We need the cross member of a welded lifting frame for glass, 600 a year. Datum: its middle, on the centre line.

- Two pad sleeves, 19.9 mm across and 40 long, pass through it from the outer to the inner face at x = ±212. Their ends must stand slightly proud.
- At the same x, spring posts with 9.9 mm pilots sit on the glass side, 19 mm from the sleeves' axes.
- Uprights of 38 mm square tube butt on the inner face at x = ±131.
- Handles, 20 mm round, stand on the front face at x = ±162.

The worst beam hangs by its middle from 3.16 kN, with 790 N pulling at each of x = ±131 and ±212, up to 19° out of the frame's plane. A proof test doubles this. The frame's inside stores air at -78 kPa, so the beam must be airtight along its length and open to uprights and handles. Welded caps close its ends.

The posts sit 19 mm from the sleeves' axes and the sleeves are 40 mm long, so 38 mm square tube fits both: each sleeve stands 1 mm proud. The moment at the middle is 790 x (131 + 212) = 271 N·m. In a 3 mm wall that gives about 80 MPa with the tilt, and 160 MPa in the proof test, below the 235 MPa of S235.

I saw the tube to 462 mm, which leaves 7 mm of wall beyond the chamfered sleeve holes. Those are 20 mm, with a 2 mm chamfer outside, so that the airtight weld lies flush where the pad's fork passes. The posts' pilots get 10 mm holes, which locate them for welding.

Four more 10 mm holes, at ±131 in the inner face and ±162 in the front, join the beam to uprights and handles. They let gas out during welding and make one reserve of all the tubes. Every hole is drilled in a jig, so no special tool is needed.

CAD program (CadQuery, mm):

```python
"""Beam."""

import cadquery as cq

TUBE, TUBE_R = 38, 4.5
TUBE_WALL = 3
BEAM_LENGTH = 462
UPRIGHT_X = 131
TUBE_MID = TUBE / 2
LINK_HOLE = 10  # vents uprights and handles for welding, and joins them to the beams as a vacuum reserve of 1.5 L
HANDLE_X = 162
SLEEVE_HOLE = 20
WELD_CHAMFER = 2
POST_HOLE = 10
PAD_X = 212


def rounded_bar(size, radius):
    return cq.Workplane("XY").box(BEAM_LENGTH, size, size).edges("|X").fillet(radius)


front = cq.Workplane("XZ", origin=(0, -TUBE_MID, 0))
back = cq.Workplane("ZX", origin=(0, TUBE_MID, 0))
top = cq.Workplane("XY", origin=(0, 0, TUBE_MID))
bottom = cq.Workplane("YX", origin=(0, 0, -TUBE_MID))

beam = rounded_bar(TUBE, TUBE_R).cut(rounded_bar(TUBE - 2 * TUBE_WALL, TUBE_R - TUBE_WALL))

# the sleeve's weld lies flush in the chamfer
beam = (
    beam.copyWorkplane(front)
    .pushPoints([(-PAD_X, 0), (PAD_X, 0)])
    .cskHole(SLEEVE_HOLE, SLEEVE_HOLE + 2 * WELD_CHAMFER, 90, depth=TUBE_MID)
)
beam = (
    beam.copyWorkplane(back)
    .pushPoints([(0, -PAD_X), (0, PAD_X)])
    .cskHole(SLEEVE_HOLE, SLEEVE_HOLE + 2 * WELD_CHAMFER, 90, depth=TUBE_MID)
)

beam = beam.copyWorkplane(back).pushPoints([(0, -UPRIGHT_X), (0, UPRIGHT_X)]).hole(LINK_HOLE, TUBE_MID)
beam = beam.copyWorkplane(top).pushPoints([(-HANDLE_X, 0), (HANDLE_X, 0)]).hole(LINK_HOLE, TUBE_MID)
beam = beam.copyWorkplane(bottom).pushPoints([(0, -PAD_X), (0, PAD_X)]).hole(POST_HOLE, TUBE_MID)

result = beam
```
